This plate is the gripper's half of a quick-change joint and also the lid of its valve housing. Heights run down from the seam.

Above sits the robot's plate, with a spigot 31.96 mm across and 4.7 mm long. A 3 mm pin at x = 12 stands 3 mm out of the spigot's end and stops wrong fitting without locating anything. Two blocks 17.92 mm wide clamp at ±y. Their 45° flanks bear from 23.5 mm off the axis, 5 mm down, and run inward and downward. Their 5 mm screws lie on the seam along y.

Below is the 63 mm housing. It has M4 threads at (±25, ±10) and 3 mm dowels standing 3 mm proud at (-19, 19) and (27, 0). The thread at (25, 10) runs through a 4 mm roof, with a valve 1 mm beneath it. Its cable cavity reaches 19.5 mm from the axis in y and must be fully covered.

Load: 24 N and 2.5 N m. Make 1,500 a year.

The pin sets the thickness. Spigot and pin together reach 7.7 mm below the seam, so an 8 mm plate with a through hole just swallows them. The hole is 3.4 mm, free around the 3 mm pin, and the 32 mm recess does the centring.

I turn the plate from 6061 bar, then notch, drill and groove it, and anodise it. The recess is 5 mm deep and leaves a 3 mm floor. The clamp ramps end 20.5 mm from the axis at the underside, so the plate still laps the cavity's edge by 1 mm.

The M4 heads sit 4.1 mm deep, just under the seam. A half-round groove of 6 mm diameter clears the clamp screws, which thread only into the other plate. The notch mouths have 0.5 mm lead-ins, because an operator fits the hand by feel.

The model, in FreeCAD:

```python
"""Tool plate. Here z runs up from the underside, so the seam is at z = 8."""

import FreeCAD as App
import Part
from FreeCAD import Vector
from math import radians, tan

SIDES = (1, -1)
UP = Vector(0, 0, 1)
DOWN = Vector(0, 0, -1)
RIGHT = Vector(1, 0, 0)
BACK = Vector(0, 1, 0)
DRILL_POINT = 140
EDGE = 0.3
LEAD_IN = 0.5
PLATE_H = 8
BASE_D = 63
BASE_R = BASE_D / 2
RECESS_D, RECESS_DEPTH = 32, 5
KEY_X, KEY_HOLE_D = 12, 3.4  # a dowel in the spigot, free in its hole, lets the hand on one way round only
NOTCH_W, NOTCH_Y, RAMP_FOOT = 18, 23.5, 5  # the 45 degree ramps start RAMP_FOOT from the seam
RAMP_END_Y = NOTCH_Y - (PLATE_H - RAMP_FOOT)
BOLT_GROOVE_D = 6
TOOL_SCREWS = [(25, -10), (-25, -10), (-25, 10)]
ROOF_SCREW = (25, 10)  # over the valves, so this screw is an M4x8; the other three are M4x10
TOOL_SEAT = 4.1
TOP_DOWELS = [(-19, 19), (27, 0)]
DOWEL_D = 3
DOWEL_PROUD = 3
DOWEL_PLAY = 0.05


class Drilling:
    """A hole from its mouth inward. cbore and ream are (diameter, depth); mouth is the chamfer on the fit."""

    def __init__(self, at, along, d, depth, through=False, cbore=None, ream=None, mouth=0):
        self.at = Vector(*at)
        self.along = along
        self.d = d
        self.depth = depth
        self.through = through
        self.cbore = cbore
        self.ream = ream
        self.mouth = mouth

    def outline(self):
        points, top = [(0, -1)], 0
        if self.cbore:
            top = self.cbore[1]
            points += [(self.cbore[0] / 2, -1), (self.cbore[0] / 2, top)]
        wide, length = self.ream or (self.d, self.depth)
        if not self.cbore:
            points.append((wide / 2 + self.mouth, -1))
        points += [(wide / 2 + self.mouth, top), (wide / 2, top + self.mouth), (wide / 2, length)]
        if length < self.depth:
            points += [(self.d / 2, length), (self.d / 2, self.depth)]
        points.append((0, self.depth + (0 if self.through else point_of(self.d))))
        return list(dict.fromkeys(points))


def point_of(d):
    return d / 2 / tan(radians(DRILL_POINT / 2))


def reamed(at, along, d, length, through=False):
    return Drilling(at, along, round(d - 0.21, 1), length + (0 if through else 0.8), through, ream=(round(d, 2), length), mouth=EDGE)


TOOL_PLATE_HOLES = {
    "screws": [Drilling((x, y, PLATE_H), DOWN, 4.5, PLATE_H, True, cbore=(7.6, TOOL_SEAT)) for x, y in [*TOOL_SCREWS, ROOF_SCREW]],
    "dowels": [reamed((x, y, 0), UP, DOWEL_D + DOWEL_PLAY, DOWEL_PROUD + 0.5) for x, y in TOP_DOWELS],
    "key": [Drilling((KEY_X, 0, PLATE_H - RECESS_DEPTH), DOWN, KEY_HOLE_D, PLATE_H - RECESS_DEPTH, True, mouth=EDGE)],
}


def drill(part, holes):
    """Cuts a table of holes from the part."""
    for group in holes.values():
        for hole in group:
            points = [hole.at + RIGHT * r + hole.along * depth for r, depth in hole.outline()]
            part = part.cut(profile(points).revolve(hole.at, hole.along, 360))
    return part


def profile(corners):
    """A closed face through corners."""
    return Part.Face(Part.makePolygon([*corners, corners[0]]))


def disc_rim(height):
    return [(BASE_R - EDGE, 0), (BASE_R, EDGE), (BASE_R, height - EDGE), (BASE_R - EDGE, height)]


TOOL_PLATE_RECESS = [(RECESS_D / 2 + LEAD_IN, PLATE_H), (RECESS_D / 2, PLATE_H - LEAD_IN), (RECESS_D / 2, PLATE_H - RECESS_DEPTH), (0, PLATE_H - RECESS_DEPTH)]


def cut_notches(part, seam, away):
    """Both clamp notches of a changer plate; the ramps lie on the side away from the seam."""
    for s in SIDES:
        corners = [(BASE_R + 1, 0), (NOTCH_Y, 0), (NOTCH_Y, RAMP_FOOT), (RAMP_END_Y, PLATE_H), (BASE_R + 1, PLATE_H)]
        corners = [Vector(-NOTCH_W / 2, s * y, seam + away * z) for y, z in corners]
        part = part.cut(profile(corners).extrude(RIGHT * NOTCH_W))
    return part


section = [(0, 0), *disc_rim(PLATE_H), *TOOL_PLATE_RECESS]
plate = profile([Vector(x, 0, z) for x, z in section]).revolve(Vector(0, 0, 0), UP, 360)
plate = cut_notches(plate, PLATE_H, -1)
for s in SIDES:
    mouth = profile([
        Vector(NOTCH_W / 2, s * NOTCH_Y, PLATE_H - LEAD_IN),
        Vector(NOTCH_W / 2 + LEAD_IN, s * NOTCH_Y, PLATE_H),
        Vector(-NOTCH_W / 2 - LEAD_IN, s * NOTCH_Y, PLATE_H),
        Vector(-NOTCH_W / 2, s * NOTCH_Y, PLATE_H - LEAD_IN),
    ])
    plate = plate.cut(mouth.extrude(BACK * (s * BASE_R)))
for sx in SIDES:
    for sy in SIDES:
        corner = Vector(sx * NOTCH_W / 2, sy * NOTCH_Y, PLATE_H - LEAD_IN)
        plate = plate.cut(Part.makeCone(0, LEAD_IN, LEAD_IN, corner))
plate = plate.cut(Part.makeCylinder(BOLT_GROOVE_D / 2, BASE_D, Vector(0, -BASE_R, PLATE_H), BACK))
plate = drill(plate, TOOL_PLATE_HOLES)

result = plate.removeSplitter()
Part.show(result)
```
